Design the right half of a humanoid robot's torso, which carries the right arm on a vertical post. Datum: robot's midplane x = 0, y forward, z up from the plinth; mm.

- Post: 55 diameter, axis x 95, y 0, top at z 645. An outer clamp piece starts at x 95.5, with M4 holes at y ±37, z 563 to 659 every 24.
- Shoulder neck: 40 square, corners 8, axis y 5, z 737, x 26 to 50; behind it a 48 square flange, corners 10, x 20 to 26.
- Cap over the neck: underside z 737.4, M4 holes at x 8 and 37, y -27 and 37.
- Back bracket: flat face y -41, M4 holes at x 39, z 698 and 716.
- Leads run from the post to the neck and the midplane. One leaves rearward through an 11 mm grommet (4 mm wall) at x 87.5, z 669.

The neck brings 17 N m about its axis and at least 21 N m of bending at x 50: the drive that lifts the arm sideways, about an axis at x 198, is limited to 17 N m too, and a hand blocked 622 mm beyond that axis makes it 17 × 770/622. Indoors; 20 a year.

The piece has to pass an arm's moment from a square neck into a round post, so it is half a socket that grows into a chest block. The socket grips 93 mm of post, from z 552 to the post's top. Its face stops 0.5 mm short of the post's centre plane, which leaves a 1 mm gap, so the screws squeeze the post before the halves can meet.

The neck lies in an open channel. Top and bottom are clamped when the cap closes, and the sides have 0.2 mm each; the square form takes the 17 N m.

All M4 screws go into heat-set inserts, since threads cut in plastic wear when the robot is taken apart. A slanting passage leads the cables from the post to the neck.

It is a thick piece, and twenty a year suit filament printing in PETG. It prints standing on the socket, so the layers run round the post and the clamping pull lies along them.

The part in CadQuery (millimetres):

```python
"""Torso right."""

import math
import cadquery as cq

PLAY = 0.2  # between mating prints
POST_X = 95
SHOULDER_Y = 5
SHOULDER_Z = 737
SOCKET_TOP, SOCKET_END = 680, 552
# depth below the top, y0, y1, reach along x, power of the outline: 2 for an ellipse, 4 for nearly square
SOCKET_SKIN = [(0, -44, 44, -100, 3.4), (24, -45, 45, -77, 3.2), (48, -45, 45, -62, 3), (88, -45, 45, -45, 2.8), (128, -45, 45, -38, 2.6)]
GROMMET_HOLE = 11
GROMMET_WALL = 4
POST_D = 55
POST_TOP = 645
CLAMP_GAP = 1
SOCKET_MOUTHS = (-25, -29, -35.5, -45, -60.5)
SOCKET_FACET = ((45.5, -3), (42.7, -129))  # the flat that widens down the front and the back of each socket
CLAMP_HEIGHTS = range(563, 660, 24)
CHEST_HALF = 50
CHEST_DEEP = 92
CHEST_END = 674
CAP_GAP = 0.8
CHEST_BACK = SHOULDER_Y - CHEST_DEEP / 2
NECK_SQUARE = 40
NECK_FLANGE = 48
NECK_TO = 26
CLEARANCE_D = 4.5  # M4
INSERT_D = 5  # seats of M4 heat-set inserts


def section(depth, y0, y1, x0, n):
    """The half outline across the socket at a depth, closed along the split."""
    y, half, fine = (y0 + y1) / 2, (y1 - y0) / 2, []
    for k in range(401):
        t = k * math.pi / 400
        rise = math.sin(t) ** (2 / n) if 0 < k < 400 else 0
        across = math.copysign(abs(math.cos(t)) ** (2 / n), math.cos(t))
        fine.append(cq.Vector(x0 * rise, y + half * across, -depth))
    run = [0]
    for a, b in zip(fine, fine[1:]):
        run.append(run[-1] + (b - a).Length)
    step = run[-1] / 12
    points = [fine[0]]
    for k in range(1, 12):
        s = k * step
        i = max(j for j, r in enumerate(run) if r <= s)
        points.append(fine[i] + (fine[i + 1] - fine[i]) * ((s - run[i]) / (run[i + 1] - run[i])))
    points.append(fine[-1])
    ways = [cq.Vector(-step, 0, 0), cq.Vector(step, 0, 0)]
    curve = cq.Edge.makeSpline(points, tangents=ways, parameters=list(range(13)), scale=False)
    return cq.Wire.assembleEdges([curve, cq.Edge.makeLine(cq.Vector(0, y0, -depth), cq.Vector(0, y1, -depth))])


def rounded(row, depth):
    """Rows that close a flat end over depth, with an edge of that radius."""
    d, y0, y1, x0, n = row
    out = []
    for f in (0.12, 0.2, 0.3, 0.4, 0.5, 0.6, 0.7, 0.8, 0.87, 0.93, 0.97, 0.99, 1):
        edge = abs(depth) * (1 - f)
        out.append((d + depth * (1 - math.sqrt(1 - f * f)), y0 + edge, y1 - edge, x0 + edge, n))
    return out


def even(rows, count):
    """Rows at even steps, on curves that pass through the given ones and never overshoot them."""
    steps = [math.hypot(b[0] - a[0], max(abs(v - u) for u, v in zip(a[1:4], b[1:4]))) for a, b in zip(rows, rows[1:])]
    rates = [[(v - u) / h for u, v in zip(a, b)] for a, b, h in zip(rows, rows[1:], steps)]
    slopes = [rates[0], *([2 * p * q / (p + q) if p * q > 0 else 0 for p, q in zip(a, b)] for a, b in zip(rates, rates[1:])), rates[-1]]
    out = []
    for i in range(count):
        s, k = i * sum(steps) / (count - 1), 0
        while k < len(steps) - 1 and s > steps[k]:
            s, k = s - steps[k], k + 1
        t, h = s / steps[k], steps[k]
        out.append([(1 + 2 * t) * (1 - t) ** 2 * a + t * (1 - t) ** 2 * h * p + t * t * (3 - 2 * t) * b + t * t * (t - 1) * h * q
                    for a, b, p, q in zip(rows[k], rows[k + 1], slopes[k], slopes[k + 1])])
    return out


# socket
skin = rounded(SOCKET_SKIN[0], 12) + SOCKET_SKIN[1:-1] + rounded(SOCKET_SKIN[-1], -5)[::-1]
socket = cq.Workplane(obj=cq.Solid.makeLoft([section(*row) for row in even(skin, 16)]))
socket = socket.translate((POST_X - CLAMP_GAP / 2, 0, SOCKET_TOP))
for s in (-1, 1):
    (ya, za), (yb, zb) = SOCKET_FACET
    facet = (
        cq.Workplane("YZ", origin=(POST_X - 50, 0, SOCKET_TOP))
        .polyline([(s * ya, za), (s * yb, zb), (s * 50, zb), (s * 50, za)])
        .close()
        .extrude(100)
    )
    socket = socket.cut(facet)

# chest
chest = (
    cq.Workplane("XY", origin=(-10, CHEST_BACK, CHEST_END - 4))
    .box(CHEST_HALF + 10, CHEST_DEEP, SHOULDER_Z + 30 - (CHEST_END - 4), centered=False)
    .edges("|X")
    .fillet(16)
    .faces(">X")
    .edges()
    .fillet(7)
)
room = cq.Workplane("XY", origin=(PLAY / 2, -100, 0)).box(200 - PLAY / 2, 200, SHOULDER_Z - CAP_GAP / 2, centered=False)
torso = socket.union(chest).intersect(room)

# rounds the clamp holes' mouths off where their walls would run out to an edge
for y in (-37, 50):
    mouths = (
        cq.Workplane("XZ", origin=(POST_X, y, 0))
        .pushPoints(list(zip(SOCKET_MOUTHS, CLAMP_HEIGHTS)))
        .circle(5 / 2)
        .extrude(13)
    )
    torso = torso.cut(mouths)

# seat of the post, with a lead-in at its mouth
post = (
    cq.Workplane("XZ", origin=(POST_X, 0, 0))
    .polyline([(0, SOCKET_END), (POST_D / 2 + 1, SOCKET_END), (POST_D / 2, SOCKET_END + 1), (POST_D / 2, POST_TOP), (0, POST_TOP)])
    .close()
    .revolve(360, (0, 0, 0), (0, 1, 0))
)
passage = cq.Workplane("XY", origin=(POST_X, 0, POST_TOP - 1)).circle(34 / 2).extrude(SOCKET_TOP - 7 - (POST_TOP - 1))
torso = torso.cut(post).cut(passage)

# clamp screws
clamp_points = [(s * 37, z) for s in (-1, 1) for z in CLAMP_HEIGHTS]
clearance = cq.Workplane("YZ", origin=(POST_X - 81, 0, 0)).pushPoints(clamp_points).circle(CLEARANCE_D / 2).extrude(90)
inserts = cq.Workplane("YZ", origin=(POST_X - 10, 0, 0)).pushPoints(clamp_points).circle(INSERT_D / 2).extrude(10.1)
torso = torso.cut(clearance).cut(inserts)

# the seat of a shoulder housing's neck; the cap clamps its top and bottom, and its sides are clear
neck = (
    cq.Workplane("YZ", origin=(NECK_TO, SHOULDER_Y, SHOULDER_Z))
    .rect(NECK_SQUARE + 2 * PLAY, NECK_SQUARE)
    .extrude(CHEST_HALF + 1 - NECK_TO)
    .edges("|X")
    .fillet(8)
)
flange = (
    cq.Workplane("YZ", origin=(-1, SHOULDER_Y, SHOULDER_Z))
    .rect(NECK_FLANGE + 2 * PLAY, NECK_FLANGE + 2 * PLAY)
    .extrude(NECK_TO + PLAY + 1)
    .edges("|X")
    .fillet(10)
)
torso = torso.cut(neck).cut(flange)

# cap screws, each side of where the neck bears
cap_inserts = (
    cq.Workplane("XY", origin=(0, SHOULDER_Y, SHOULDER_Z - 9.9))
    .pushPoints([(x, s * 32) for x in (8, 37) for s in (-1, 1)])
    .circle(INSERT_D / 2)
    .extrude(10.1)
)
# bracket screws
bracket_inserts = (
    cq.Workplane("XZ", origin=(0, -31.5, 0))
    .pushPoints([(39, 698), (39, 716)])
    .circle(INSERT_D / 2)
    .extrude(10.1)
)
torso = torso.cut(cap_inserts).cut(bracket_inserts)

# way of the leads
leads = (
    cq.Workplane("XZ", origin=(0, 17, 0))
    .polyline([(-1, 722), (20, 722), (20, 704), (50, 673), (POST_X, 673), (POST_X, 658), (62, 658), (55, 650), (44, 650), (-1, 688)])
    .close()
    .extrude(32)
)
torso = torso.cut(leads)

# outlet of the arm's lead: its hole through the wall, and room for both lips of the grommet
outlet = cq.Workplane("XZ", origin=(POST_X - 7.5, -41, SOCKET_TOP - 11))
inside = outlet.workplane(offset=-GROMMET_WALL - 4)
torso = (
    torso.cut(outlet.circle(GROMMET_HOLE / 2).extrude(-30))
    .cut(outlet.circle(GROMMET_HOLE / 2 + 2).extrude(8))
    .cut(inside.circle(GROMMET_HOLE / 2 + 1.3).extrude(4))
)
# the rooms of the grommet's lips open into the split
torso = (
    torso.cut(outlet.center(GROMMET_HOLE / 2, 0).rect(GROMMET_HOLE, 9).extrude(8))
    .cut(inside.center(GROMMET_HOLE / 2, 0).rect(GROMMET_HOLE, 9).extrude(4))
)

result = torso
```
